Each end of a small rodless air cylinder needs a piece that closes the barrel, admits the air and carries the mounting. Positions are from the barrel's end face.

- Barrel: 16.6 mm outside, with an internal thread M15.9 x 0.5, 5.5 mm deep. The piece seats on the end face and is tightened to 4 N m. There is no gasket: anaerobic adhesive with activator seals and locks the thread. The barrel's two threads are timed to each other, for 5 degrees of turn from touching to tight.
- Piston: its 12 mm bumper strikes this piece 5 mm inside the barrel. A 5.4 mm button stands 2 mm ahead of the bumper and needs room.
- Machine: a 4 mm bracket, held by an M10 x 1 nut 4 mm thick.
- Air: one M5 port from the side, at a set angle when tight. No air may escape through the mounting.
- An outer slider may overrun this piece by up to 5.5 mm: that far in its opening is 21.6 mm, then a spacer with a 17.7 mm hole strikes the hexagon.
- Proof pressure 1.05 MPa. Number needed: 40,000 a year.

Hexagon bar in 6061-T6 gives spanner flats and a flat for the port without milling a body. At 17 mm across flats it covers the whole 16.6 mm barrel face, and its 19.6 mm corners still pass the slider's opening. A fitting in the port does not, so the port lies beyond the slider's reach. An 11 mm hexagon would hold the 5 mm port with 3 mm of metal on each side, but a fitting 8 mm wide would be struck once the slider is 1.5 mm over it. The hexagon is therefore 15.5 mm long, with the port centred 10 mm from the barrel: the fitting begins at 6 mm, 0.5 mm clear of the slider at its full 5.5 mm, and 3 mm of metal is left between port and shoulder. The two covers together make the cylinder 9 mm longer than 11 mm hexagons would, and the machine's designer is asked to set the brackets that much further apart.

The spigot is 5 mm long, with a 1 mm relief so that the thread can run out before the seat. A 6 mm airway runs 17.5 mm in from the spigot's face, meets the port and takes the piston's button with 0.3 mm clearance all round. It is blind, so the mounting stud stays solid and tight.

The stud is 10 mm long, enough for the bracket and nut. Its relief lets a nut run right up to the shoulder. Both ends are turned and the port is drilled and tapped. The spigot's thread is timed to the port's flat, and the barrel's two threads to each other, so the ports at both ends line up within 10 degrees when the covers come tight. The model doesn't have this timing yet: its spigot is a plain cylinder, with no thread start. Anodising follows.

The part in build123d (millimetres):

```python
"""End cover. The mounting shoulder is at z = 0 and the barrel's end face at z = -15.5; the stud points to +z and the port to +y."""

from math import radians, sqrt, tan
from build123d import *

LEAD_IN = 0.3
DRILL_POINT = 118
HEX_AF, HEX_L = 17, 15.5  # the length keeps a fitting in the port clear of an overrunning slider
HEX_CHAMFER = 30  # degrees
STUD_D = 10
STUD_L = 10
STUD_RELIEF_D, STUD_RELIEF_W, STUD_CHAMFER = 8.6, 1.2, 0.7  # the relief lets the nut reach the shoulder
SPIGOT_D = 15.9
SPIGOT_L = 5
SPIGOT_RELIEF_D, SPIGOT_RELIEF_W, SPIGOT_CHAMFER = 15.1, 1, 0.4
AIRWAY_D, AIRWAY_DEPTH = 6, 17.5
PORT_D = 5
PORT_Z = 5.5


def half_section(*points):
    """The sketch of a round piece: (radius, z) points in the XZ plane."""
    with BuildSketch(Plane.XZ) as section:
        with BuildLine():
            Polyline(*points, close=True)
        make_face()
    return section.sketch


def point_length(d):
    return d / 2 / tan(radians(DRILL_POINT / 2))


def corner_radius(across_flats):
    return across_flats / sqrt(3)


def corner_chamfer(r, z, way, angle):
    """The sketch that turns the corners off a hexagon, from radius r on its face at z; the hexagon lies toward way."""
    reach = r / 2
    return half_section((r, z), (r + reach, z), (r + reach, z + way * reach * tan(radians(angle))))


corner, flat = corner_radius(HEX_AF), HEX_AF / 2
face = -HEX_L - SPIGOT_L
with BuildPart() as cover:
    with BuildSketch():
        RegularPolygon(flat, 6, major_radius=False)
    extrude(amount=-HEX_L)
    # the hexagon's corners: chamfered at the shoulder, broken at the tube
    revolve(corner_chamfer(flat, 0, -1, HEX_CHAMFER), Axis.Z, mode=Mode.SUBTRACT)
    revolve(corner_chamfer(corner - LEAD_IN, -HEX_L, 1, 45), Axis.Z, mode=Mode.SUBTRACT)
    # stud
    revolve(half_section(
        (0, 0), (STUD_RELIEF_D / 2, 0), (STUD_RELIEF_D / 2, STUD_RELIEF_W), (STUD_D / 2, STUD_RELIEF_W),
        (STUD_D / 2, STUD_L - STUD_CHAMFER), (STUD_D / 2 - STUD_CHAMFER, STUD_L), (0, STUD_L)), Axis.Z)
    # spigot
    revolve(half_section(
        (0, -HEX_L), (SPIGOT_RELIEF_D / 2, -HEX_L), (SPIGOT_RELIEF_D / 2, -HEX_L - SPIGOT_RELIEF_W),
        (SPIGOT_D / 2, -HEX_L - SPIGOT_RELIEF_W), (SPIGOT_D / 2, face + SPIGOT_CHAMFER),
        (SPIGOT_D / 2 - SPIGOT_CHAMFER, face), (0, face)), Axis.Z)
    # airway
    revolve(half_section(
        (0, face), (AIRWAY_D / 2 + LEAD_IN, face), (AIRWAY_D / 2, face + LEAD_IN), (AIRWAY_D / 2, face + AIRWAY_DEPTH),
        (0, face + AIRWAY_DEPTH + point_length(AIRWAY_D))), Axis.Z, mode=Mode.SUBTRACT)
    # port
    with Locations(Plane((0, flat, -PORT_Z), z_dir=(0, 1, 0))):
        CounterSinkHole(PORT_D / 2, PORT_D / 2 + LEAD_IN, depth=flat, counter_sink_angle=90)

result = cover.part
```
